We drive the waist reducer of a robot by toothed belt, and need the pulley on the reducer's input shaft.

Measured from the shaft's shoulder: the shaft is Ø35, 20 mm long, and hollow with a 27 mm bore for cables. Two flats 0.5 mm deep, 90° apart, cover its first 9 mm. The belt is HTD 5M, 9 mm wide, running from 9.3 to 18.3 mm. The motor's pulley has 20 teeth, and the shaft must turn 1.6 times slower. That pulley guards the belt on the side of the shaft's free end.

Peak torque is 2.5 Nm, top speed 3,540 rpm, reversing all day. The pulley goes in already mounted on the reducer, through a 58 mm hole; the belt is laid on afterwards from the free end. 1,500 a year.

The ratio gives 20 × 1.6 = 32 teeth, with a tip diameter of 49.8 mm. Peak belt pull is 2.5 Nm / 25.5 mm, about 100 N, so aluminium 6061-T6 is strong enough and keeps the inertia low. The blank is turned, then the belt grooves are milled.

The shaft's wall is only 4 mm, too thin for the usual keyway of this diameter. I use a 9 mm hub beside the belt instead, with two M4 set screws on the flats. The hub butts against the shaft's shoulder, which sets the belt's line.

The hub's 53.4 mm diameter also guides the belt's inner edge, and clears the 58 mm hole by 2.3 mm all round. The other side has no flange, so the belt slides on. The grooves end at the hub's face, so no hob or disc cutter can run through them; a 3 mm end mill, parallel to the shaft, cuts them from the open side. The toothed width is 9.6 mm.

CAD program (build123d, mm):

```python
"""Pulley on the input shaft of the waist (J1) reducer. Z points to the shaft's free end; z = 0 is the hub's face at the belt, 9 mm from the shaft's shoulder."""

import math
from collections import namedtuple
from itertools import count
from build123d import *

def polar(radius, angle, centre=(0, 0)):
    return centre[0] + radius * math.cos(math.radians(angle)), centre[1] + radius * math.sin(math.radians(angle))


def evenly(count, first=0):
    return tuple(first + k * 360 / count for k in range(count))


def oblong(u0, u1, v0, v1, radius):
    return [(u0, v0, radius), (u1, v0, radius), (u1, v1, radius), (u0, v1, radius)]


CENTRE = (0, 0)
PITCH = {2.5: 0.45, 3: 0.5, 4: 0.7, 5: 0.8, 6: 1, 8: 1.25, 10: 1.5, 12: 1.75}
TAP_DRILL = {2.5: 2.05, 3: 2.5, 4: 3.3, 5: 4.2, 6: 5, 8: 6.8, 10: 8.5, 12: 10.2}
LEAD_IN = 0.5
Reducer = namedtuple("Reducer", "series size ratio flange_d flange_t body_d body_t out_d length ring_pcd ring_angles ring_m out_pcd out_angles out_m out_depth hub_d shaft_d bore")
REDUCER = {
    "J1": Reducer("long-cup", 25, 50, 110, 10, 90, 39, 76, 46, 102, evenly(12, 15), 4, 48, evenly(8, 22.5), 6, 11, 38, 35, 27),
    "J2": Reducer("long-cup", 25, 120, 107, 10, 86, 38, 74, 46, 98, evenly(12, 15), 4, 48, evenly(8, 22.5), 6, 11, 24, 14, 0),
    "J3": Reducer("long-cup", 20, 80, 90, 6, 72, 26, 60, 34, 82, evenly(12), 3, 42, evenly(8, 22.5), 4, 9, 15, 12, 0),
    "J4": Reducer("long-cup", 17, 50, 78, 8, 62, 32, 52, 38, 70, evenly(8, 22.5), 4, 35, evenly(6, 30), 4, 9, 26, 23, 19),
    "J5": Reducer("flat", 17, 100, 69, 4, 57, 9, 50, 18.5, 63, evenly(8, 22.5), 3, 27, tuple(a for a in evenly(12) if a % 180), 3, 5, 11, 8, 0),
    "J6": Reducer("flat", 14, 50, 55, 15, 43, 22, 35, 25, 49, (45, 75, 105, 135, 225, 255, 285, 315), 3, 28, (75, 105, 255, 285), 3, 5.5, 13, 8, 0)}
Motor = namedtuple("Motor", "watts amps frame corner_d stator brake encoder encoder_d pilot_d pcd m shaft_d grams plug sockets")
MOTOR = {
    "J1": Motor(400, 2.6, 60, 80, 62, 24, 18, 52, 50, 70, 5, 14, 1600, "Mini-Fit 2x4", (76, 89.5)),
    "J2": Motor(400, 2.6, 80, 88, 42, 16, 14, 30, 40, 74, 5, 14, 1700, "Mini-Fit 2x4", (220, 330)),
    "J3": Motor(200, 1.5, 56, 66, 52, 22, 18, 44, 40, 58, 4, 11, 1150, "Micro-Fit 2x4", (68, 77.5)),
    "J4": Motor(100, 0.9, 38, 48, 54, 22, 16, 34, 24, 42, 3, 8, 600, "Micro-Fit 2x4", (35, 46)),
    "J5": Motor(50, 0.6, 38, 48, 34, 17, 15, 34, 24, 42, 3, 8, 400, "Micro-Fit 2x4", (45, 54.5)),
    "J6": Motor(30, 0.4, 28, 38, 44, 12, 12, 28, 22, 31, 3, 8, 270, "Micro-Fit 2x4", (34.5, 42.5))}
ShaftEnd = namedtuple("ShaftEnd", "key depth m length washer")
SHAFT_END = {8: ShaftEnd(2, 1.2, 3, 8, 12), 11: ShaftEnd(4, 2.5, 4, 10, 16), 12: ShaftEnd(4, 2.5, 4, 10, 16), 14: ShaftEnd(5, 3, 5, 12, 18)}
HUB_PLAY = 0.02
KEY_CLEARS = 0.2
END_RECESS = 2
Stage = namedtuple("Stage", "pitch small large belt width gap")
STAGE = {"J1": Stage(5, 20, 32, 46, 9, 15), "J3": Stage(5, 20, 25, 80, 9, 5), "J4": Stage(3, 20, 32, 46, 6, 16), "J5": Stage(3, 24, 24, 84, 4, 0.7)}
Htd = namedtuple("Htd", "pitch_line depth root_r tip_r back")  # the pitch line lies over the tips; back: the belt's
HTD, HTD_FLARE = {5: Htd(0.57, 2.16, 1.56, 0.5, 1.7), 3: Htd(0.38, 1.28, 0.91, 0.3, 1.2)}, 14
PULLEY_PLAY, PULLEY_FLANGE, PULLEY_LIP = 0.6, 1.6, 1.8
PULLEY_HUB = 9
SET_M = 4
SET_WAYS = ("+X", "+Y")


def tip_radius(stage, teeth):
    return round(teeth * stage.pitch / math.tau - HTD[stage.pitch].pitch_line, 2)


WAY = {"+X": Vector(1, 0, 0), "-X": Vector(-1, 0, 0), "+Y": Vector(0, 1, 0), "-Y": Vector(0, -1, 0), "+Z": Vector(0, 0, 1), "-Z": Vector(0, 0, -1)}


def spot(way, point, level):
    """The point (u, v) on the two other axes, at that level on the axis of way."""
    u, v = point[:2]
    return Vector({"X": (level, u, v), "Y": (u, level, v), "Z": (u, v, level)}[way[1]])


def sheet(way, level):
    """The sketch plane at that level, with u and v as in spot."""
    return {"X": Plane.YZ.offset(level), "Y": Plane.XZ.offset(-level), "Z": Plane.XY.offset(level)}[way[1]]


def seat(way, point, level, turn=0):
    """A place whose Z points along way, and whose X is turned from u toward v."""
    return Plane(spot(way, point, level), spot(way, polar(1, turn), 0), WAY[way]).location


def corners(points):
    """Start, middle and end of the arc at each corner (u, v, radius) of a closed outline; a sharp corner is one point."""
    out = []
    for before, here, after in zip(points[-1:] + points[:-1], points, points[1:] + points[:1]):
        corner, radius = Vector(*here[:2]), here[2] if len(here) > 2 else 0
        if not radius:
            out.append([corner])
            continue
        a, b = ((Vector(*p[:2]) - corner).normalized() for p in (before, after))
        half = math.radians(a.get_angle(b)) / 2
        leg = radius / math.tan(half)
        out.append([corner + a * leg, corner + (a + b).normalized() * (radius / math.sin(half) - radius), corner + b * leg])
    return out


def outline(points, plane=Plane.XY):
    """A face of lines and arcs through corners (u, v) or (u, v, radius)."""
    bends, edges = corners(list(points)), []
    for bend, following in zip(bends, bends[1:] + bends[:1]):
        if len(bend) == 3:
            edges.append(Edge.make_three_point_arc(*bend))
        if (following[0] - bend[-1]).length > 1e-6:
            edges.append(Edge.make_line(bend[-1], following[0]))
    return plane * Face(Wire(edges))


def profile(points):
    """Half the section (radius, z) of a round piece."""
    return outline(points, Plane.XZ)


def prism(way, points, start, end):
    return Solid.extrude(outline(points, sheet(way, start)), spot(way, CENTRE, end - start))


Facing = namedtuple("Facing", "name way area floor")
Pocket = namedtuple("Pocket", "name way area top floor")
Bore = namedtuple("Bore", "name way at d top floor fit", defaults=[False])
Groove = namedtuple("Groove", "name way at radius angles width top floor")
Teeth = namedtuple("Teeth", "name way count tip form top floor")
Drilled = namedtuple("Drilled", "name way points d top floor sink", defaults=[0])
Spotface = namedtuple("Spotface", "name way points d top floor")
Reamed = namedtuple("Reamed", "name way points d top floor")
Tapped = namedtuple("Tapped", "name way points m top floor")
FACING_CLEARS, DRILL_POINT, REAM_STOCK, REAM_RUNOUT, TAP_RUNOUT = 8, 140, 0.2, 1, 3  # the tap's run-out is in pitches


def htd_groove(tip, form):
    """Half a belt groove that opens along X: the root arc's centre, the flank's two ends, the tip arc's centre and its end on the rim."""
    root, flank, normal = Vector(tip - form.depth + form.root_r, 0), Vector(*polar(1, HTD_FLARE)), Vector(*polar(1, HTD_FLARE + 90))
    foot = root + normal * (form.root_r + form.tip_r)
    run = math.sqrt((tip - form.tip_r) ** 2 - foot.dot(normal) ** 2) - foot.dot(flank)
    centre = foot + flank * run
    return root, root + normal * form.root_r, centre - normal * form.tip_r, centre, centre.normalized() * tip


def cutters(cut):
    """The solids that a machined feature takes away."""
    out = sum(WAY[cut.way])
    if isinstance(cut, Facing):
        return [prism(cut.way, cut.area, cut.floor, cut.floor + out * FACING_CLEARS)]
    if isinstance(cut, Pocket):
        return [prism(cut.way, cut.area, cut.floor, cut.top)]
    if isinstance(cut, Groove):
        with BuildSketch(sheet(cut.way, cut.floor)) as arc:
            SlotArc(Edge.make_three_point_arc(*[polar(cut.radius, a, cut.at) for a in (cut.angles[0], sum(cut.angles) / 2, cut.angles[1])]), cut.width)
        return [Solid.extrude(arc.sketch.face(), spot(cut.way, CENTRE, cut.top - cut.floor))]
    if isinstance(cut, Teeth):
        _, low, high, centre, rim = htd_groove(cut.tip, cut.form)
        with BuildSketch(sheet(cut.way, cut.floor)) as gap:
            with BuildLine():
                RadiusArc((cut.tip - cut.form.depth, 0), low, cut.form.root_r)
                Line(low, high)
                RadiusArc(high, rim, -cut.form.tip_r)
                Polyline(rim, (cut.tip + 1, rim.Y), (cut.tip + 1, 0))
                mirror(about=Plane.XZ)
            make_face()
        groove = Solid.extrude(gap.sketch.face(), (0, 0, cut.top - cut.floor))
        return [groove.rotate(Axis.Z, angle) for angle in evenly(cut.count, 180 / cut.count)]
    depth = abs(cut.top - cut.floor)
    point = lambda d, z: [(d / 2, -z), (0, -z - d / 2 / math.tan(math.radians(DRILL_POINT / 2)))]
    if isinstance(cut, Bore) and cut.fit:
        wall = [(cut.d / 2 + LEAD_IN, 0), (cut.d / 2, -LEAD_IN), (cut.d / 2, -depth), (0, -depth)]
    elif isinstance(cut, (Bore, Spotface)):
        wall = [(cut.d / 2, 0), (cut.d / 2, -depth), (0, -depth)]
    elif isinstance(cut, Drilled):
        wall = [*([(cut.sink / 2, 0), (cut.d / 2, (cut.d - cut.sink) / 2)] if cut.sink else [(cut.d / 2, 0)]), *point(cut.d, depth)]
    else:
        d, drill, runout = (cut.m, TAP_DRILL[cut.m], TAP_RUNOUT * PITCH[cut.m]) if isinstance(cut, Tapped) else (cut.d, cut.d - REAM_STOCK, REAM_RUNOUT)
        wall = [(d / 2, 0), (d / 2, -depth), (drill / 2, -depth), *point(drill, depth + runout)]
    tool = Solid.revolve(profile([(0, 0), *wall]), 360, Axis.Z)
    return [seat(cut.way, p, cut.top) * tool for p in ([cut.at] if isinstance(cut, Bore) else cut.points)]


def machine(cuts):
    """Cuts the features from the part that is being built: faces, then seats and pockets, then holes."""
    for kinds in (Facing, (Pocket, Bore, Groove, Spotface, Teeth), (Drilled, Reamed, Tapped)):
        if tools := [tool for cut in cuts if isinstance(cut, kinds) for tool in cutters(cut)]:
            add(tools, mode=Mode.SUBTRACT, clean=False)


Round = namedtuple("Round", "outside inside cuts", defaults=[()])


def turned(piece):
    with BuildPart() as part:
        revolve(profile([(d / 2, *rest) for d, *rest in [*piece.outside, *piece.inside[::-1]]]), Axis.Z)
        machine(piece.cuts)
    return part.part


def mouth(d, z, way=1, size=LEAD_IN):
    return [(d + 2 * size, z), (d, z + way * size)][::way]


def keyway(d):
    """Its width, and how far it reaches from the axis into a hub."""
    end = SHAFT_END[d]
    return end.key + HUB_PLAY, d / 2 - end.depth + end.key + KEY_CLEARS


def key_slot(d, low, high):
    wide, reach = keyway(d)
    return prism("+Z", oblong(0, reach, -wide / 2, wide / 2, 0), low, high)


def pulley_shaft(joint, driven):
    return (REDUCER if driven else MOTOR)[joint].shaft_d


def pulley(joint, driven):
    """An HTD pulley with one flange. A keyed one has a recess for the end screw; on a hollow shaft the flange is a hub for the set screws."""
    stage, shaft = STAGE[joint], pulley_shaft(joint, driven)
    count, length, bore = stage.large if driven else stage.small, stage.width + PULLEY_PLAY, shaft + HUB_PLAY
    tip, back = tip_radius(stage, count), -PULLEY_FLANGE if shaft in SHAFT_END else -PULLEY_HUB
    low, high, cuts = mouth(bore, back, 1, 0.3), mouth(bore, length, -1, 0.3), [Teeth("belt grooves", "+Z", count, tip, HTD[stage.pitch], length, 0)]
    if shaft in SHAFT_END:
        recess = lambda z, way: [(SHAFT_END[shaft].washer + 1, z), (SHAFT_END[shaft].washer + 1, z + way * END_RECESS), (bore, z + way * END_RECESS)][::way]
        low, high = (recess(back, 1), high) if driven else (low, recess(length, -1))
    else:
        cuts += [Tapped("set screw", way, [(0, back / 2)], SET_M, tip + PULLEY_LIP, shaft / 2 - 2) for way in SET_WAYS]
    return Round([(2 * (tip + PULLEY_LIP), back), (2 * (tip + PULLEY_LIP), 0), (2 * tip, 0), (2 * tip, length)], [*low, *high], cuts)


joint = "J1"
driven = True

piece, shaft = pulley(joint, driven), pulley_shaft(joint, driven)
with BuildPart() as wheel:
    add(turned(piece))
    if shaft in SHAFT_END:
        add(key_slot(shaft, piece.outside[0][1], piece.outside[-1][1]), mode=Mode.SUBTRACT)

result = wheel.part
```
